The floor of a delivery robot's chassis; rails and castor towers stand on it. Datum: middle of its underside, x left, y rearward, mm.
- Skirt inside: 533.6x753.6, corners R91.8. Its M4 screws sit 33 up, at x ±60 (ends) and y ±60, ±260 (sides). A 6 mm lead bush sits 33 up, mid-end.
- Tyres 200x50 at (±223, -10), axle 60 up, moving ±10.4.
- Castors sweep R60 about (±163, 288) and (±163, -308); the front pair shifts 4 rearward.
- M4 studs: 110x108 about (0, -20); 54x74 about (0, -300); pairs along y, 54 apart about (-147, 140) and (-190, 140), 78 apart about (-235, 145); singles (±173.5, 41), (±173.5, 75), (±240, -130).
- M5 studs for an 8.5 kg battery: 130x266 about (0, 210).
- M3 standoffs: 110x70 about (195, 146), 120x70 about (0, -122).
- Wet floors; 300 a year.

This piece is a map of other people's holes, so I want them all cut in one go from one flat blank: laser-cut S235, 3.04 mm thick, which also welds well to the rails and towers.

Four flanges, 46 mm high, stiffen the edges and take clinch nuts for the skirt. They run 560 mm along the sides and 180 mm across the ends, enough for every screw. The corners have no flange. That saves forming a curved one, and the skirt springs to its own radius there. Outside, the flanges stay 0.5 mm short of the skirt.

The wheel openings are 61 x 190 mm. At the wheel's lowest position the tyre's chord at the floor is about 177 mm long, so it stays clear at both ends. The rear castors get round openings of 62 mm radius. The front ones swing to about 2 mm from the tray's edge. No strip of floor fits ahead of them, so their openings run out through that edge as notches on either side of the front flange.

The model, in CadQuery:

```python
"""Floor tray."""

import cadquery as cq

SKIN = 1.21  # 18 gauge: skirt, band, head
PLATE = 3.04  # 11 gauge: chassis
CLINCH_HOLE = 5.4
STANDOFF_HOLE = 4.2
DECK_W = 540
DECK_L = 760
DECK_R = 95
CORNER_X, CORNER_Y = DECK_W / 2 - DECK_R, DECK_L / 2 - DECK_R  # centre of every corner radius
SKIRT_R = DECK_R - 2
SKIRT_Z = 58
BUMPER_H = 30
BUMPER_Z = SKIRT_Z + BUMPER_H / 2
CARRIER_SCREW_X, CARRIER_SCREW_Y = 60, (60, 260)
LEAD_HOLE = 6
TRAY_Z, TRAY_H, SKIRT_PLAY = 40, 46, 0.5  # the tray has no corner flanges, so the skirt springs to its shape
TRAY_R = SKIRT_R - SKIN - SKIRT_PLAY  # to the outside of the flanges
TRAY_SIDE, TRAY_END = 560, 180  # length of the flanges
AXLE_Y = -10
WHEEL_X = 223
WHEEL_HOLE = (61, 190)
POST_X = 163
CASTOR_X, CASTOR_Y = POST_X, 298  # y from the axle
CASTOR_ROOM, CASTOR_SWAY = 62, 4  # radius that it swings in; a front castor moves so far back as its rocker dips
TOWER_OUT = 39
WELL_X = 186.5
WELL_HALF = 107
WELL_FOOT_Y = 68
WELL_STUD = 13
WELL_STUD_PITCH = 34
BOARD_MARGIN = 5
POWER_BOARD, POWER_AT = (120, 80), (195, 146)
CONTROL_BOARD, CONTROL_AT = (130, 80), (0, -122)
BATTERY_FEET = (130, 266)
BATTERY_AT = [(0, 210)]
DRIVER_FEET = (110, 108)
DRIVER_AT = [(0, -20)]
CONVERTER_FEET = (54, 74)
CONVERTER_AT = [(0, -300)]
CONTACTOR_FEET = (0, 54)
CONTACTOR_AT = [(-147, 140), (-190, 140)]
RELAY_FEET = (0, 78)
RELAY_AT = [(-235, 145)]
SIDES = (1, -1)  # left, right


def spots(pitch, centres=((0, 0),)):
    """The corners of a rectangle about each centre; a pitch of 0 leaves a pair."""
    return [(cx + x, cy + y) for cx, cy in centres for x in sorted({-pitch[0] / 2, pitch[0] / 2}) for y in sorted({-pitch[1] / 2, pitch[1] / 2})]


def flange(half, length):
    """A flange on the +x side, bent up at an inner radius of one thickness."""
    out = half + TRAY_R
    return (
        cq.Workplane("XZ")
        .moveTo(half, 0)
        .lineTo(out - 2 * PLATE, 0)
        .tangentArcPoint((out, 2 * PLATE), relative=False)
        .lineTo(out, TRAY_H)
        .lineTo(out - PLATE, TRAY_H)
        .lineTo(out - PLATE, 2 * PLATE)
        .tangentArcPoint((out - 2 * PLATE, PLATE), relative=False)
        .lineTo(half, PLATE)
        .close()
        .extrude(length / 2, both=True)
    )


WELL_STUDS = [*spots((0, WELL_STUD_PITCH), [(WELL_X - WELL_STUD, WELL_FOOT_Y)]), (WHEEL_X + WELL_STUD_PITCH / 2, -WELL_HALF - WELL_STUD)]  # left box, y from the axle
UNIT_STUDS = spots(DRIVER_FEET, DRIVER_AT) + spots(CONVERTER_FEET, CONVERTER_AT) + spots(CONTACTOR_FEET, CONTACTOR_AT) + spots(RELAY_FEET, RELAY_AT)
BOX_STUDS = [(s * x, AXLE_Y + y) for s in SIDES for x, y in WELL_STUDS]
FLOOR_STUDS = UNIT_STUDS + BOX_STUDS
BATTERY_STUDS = spots(BATTERY_FEET, BATTERY_AT)
STANDOFFS = [p for size, centre in ((POWER_BOARD, POWER_AT), (CONTROL_BOARD, CONTROL_AT)) for p in spots([v - 2 * BOARD_MARGIN for v in size], [centre])]

base_r = TRAY_R - 2 * PLATE
tray = (
    cq.Workplane("XY")
    .rect(2 * (CORNER_X + base_r), 2 * (CORNER_Y + base_r))
    .extrude(PLATE)
    .edges("|Z")
    .fillet(base_r)
)
for turn, half, length in ((0, CORNER_X, TRAY_SIDE), (90, CORNER_Y, TRAY_END), (180, CORNER_X, TRAY_SIDE), (270, CORNER_Y, TRAY_END)):
    tray = tray.union(flange(half, length).rotate((0, 0, 0), (0, 0, 1), turn))

wheel_holes = (
    cq.Workplane("XY")
    .pushPoints([(s * WHEEL_X, AXLE_Y) for s in SIDES])
    .rect(*WHEEL_HOLE)
    .extrude(PLATE)
    .edges("|Z")
    .fillet(10)
)
rear_openings = (
    cq.Workplane("XY")
    .pushPoints([(s * CASTOR_X, AXLE_Y + CASTOR_Y) for s in SIDES])
    .circle(CASTOR_ROOM)
    .extrude(PLATE)
)
# the front castors swing almost to the tray's edge, so their openings run out through it
front_y = AXLE_Y - CASTOR_Y
swing_y = front_y + CASTOR_SWAY
front_opening = (
    cq.Workplane("XY")
    .moveTo(CASTOR_X - CASTOR_ROOM, -DECK_L / 2)
    .lineTo(CASTOR_X - CASTOR_ROOM, swing_y)
    .threePointArc((CASTOR_X, swing_y + CASTOR_ROOM), (CASTOR_X + CASTOR_ROOM, swing_y))
    .lineTo(CASTOR_X + CASTOR_ROOM, front_y - TOWER_OUT)
    .lineTo(CASTOR_X + 1.5 * CASTOR_ROOM, front_y - TOWER_OUT)
    .lineTo(CASTOR_X + 1.5 * CASTOR_ROOM, -DECK_L / 2)
    .close()
    .extrude(PLATE)
)
tray = tray.cut(wheel_holes).cut(rear_openings).cut(front_opening).cut(front_opening.mirror("YZ"))

for places, d in ((FLOOR_STUDS, 4), (BATTERY_STUDS, 5), (STANDOFFS, STANDOFF_HOLE)):
    tray = tray.cut(cq.Workplane("XY").pushPoints(places).circle(d / 2).extrude(PLATE))

# each drill passes through both opposite flanges
wall_origin = (0, 0, BUMPER_Z - TRAY_Z)
for plane, places, d, reach in (
    ("XZ", [(s * CARRIER_SCREW_X, 0) for s in SIDES], CLINCH_HOLE, DECK_L / 2),
    ("YZ", [(s * y, 0) for s in SIDES for y in CARRIER_SCREW_Y], CLINCH_HOLE, DECK_W / 2),
    ("XZ", [(0, 0)], LEAD_HOLE, DECK_L / 2),
):
    tray = tray.cut(cq.Workplane(plane, origin=wall_origin).pushPoints(places).circle(d / 2).extrude(reach, both=True))

result = tray
```
